The body of a small toy robot has a window in its front wall for a later indicator. On the basic kit something must close it for good.
- The window is 42 mm wide and 13 mm from sill to rim, open at the top, in a wall 2.25 mm thick.
- From 8 mm above the sill upward, the head's wall stands 2.5 mm behind the body's outer face. Nothing may press on it when the head is put in.
- A child may push on the middle with 50 N.
- The body is PETG and grows warm in use.
- It must place itself without a jig.
- 150 a year.

A flat blank with a tongue places itself and prints face down without support. I use PETG, like the body, so that the two stand the same warmth.

The face is 46 × 10.4 × 2 mm, which gives a 2 mm lap to glue on each side of the window. The tongue, 41.5 mm wide, centres it with 0.25 mm a side. It reaches 2 mm in and stops 0.5 mm short of the head. Two small feet stand on the sill and set the height, leaving a 0.9 mm slit below.

A 50 N push at the middle, carried on laps 44 mm apart, gives 50 × 44/4 = 550 N mm. Face and tongue together are 4 mm thick and at least 7.6 high, so the stress is at most 550/(7.6 × 4²/6) = 27 MPa, a little over half of what PETG bears.

The part in FreeCAD (millimetres):

```python
"""Front strip. Blank over the front window; z runs from its face back into the body, y down from the middle of its height."""

import FreeCAD as App
import Part
from FreeCAD import Vector

PLAY = 0.25  # a side, between a print and what slides into it
LEAD_IN = 0.4  # chamfer round the tongue's end
WINDOW_W, WINDOW_H = 42, 13
STRIP_W, STRIP_H, STRIP_T = 46, 10.4, 2
STRIP_DROP = 1.7  # its top below the rim
TONGUE_T, STRIP_FOOT = 2, 1.5


def row(ways, pitch):
    return [(k - (ways - 1) / 2) * pitch for k in range(ways)]


strip = Part.makeBox(STRIP_W, STRIP_H, STRIP_T, Vector(-STRIP_W / 2, -STRIP_H / 2, 0))
strip = strip.makeChamfer(0.3, [e for e in strip.Edges if e.CenterOfMass.z < 1e-4])

# tongue that centres it in the window
tongue_w, tongue_h = WINDOW_W - 2 * PLAY, STRIP_H - 2
tongue = Part.makeBox(tongue_w, tongue_h, TONGUE_T, Vector(-tongue_w / 2, -tongue_h / 2, STRIP_T))
top = STRIP_T + TONGUE_T
tongue = tongue.makeChamfer(LEAD_IN, [e for e in tongue.Edges if e.CenterOfMass.z > top - 1e-4])
strip = strip.fuse(tongue).removeSplitter()

# feet that stand on the window's sill and leave the slit open
edge, sill = STRIP_H / 2, WINDOW_H - STRIP_DROP - STRIP_H / 2
profile = [(0, STRIP_T), (edge, STRIP_T), (sill, STRIP_T + sill - edge), (sill, top), (0, top), (0, STRIP_T)]
for x in row(2, WINDOW_W - 2 * STRIP_FOOT):
    outline = Part.makePolygon([Vector(x - STRIP_FOOT / 2, y, z) for y, z in profile])
    foot = Part.Face(outline).extrude(Vector(STRIP_FOOT, 0, 0))
    strip = strip.fuse(foot).removeSplitter()

result = strip
Part.show(result)
```
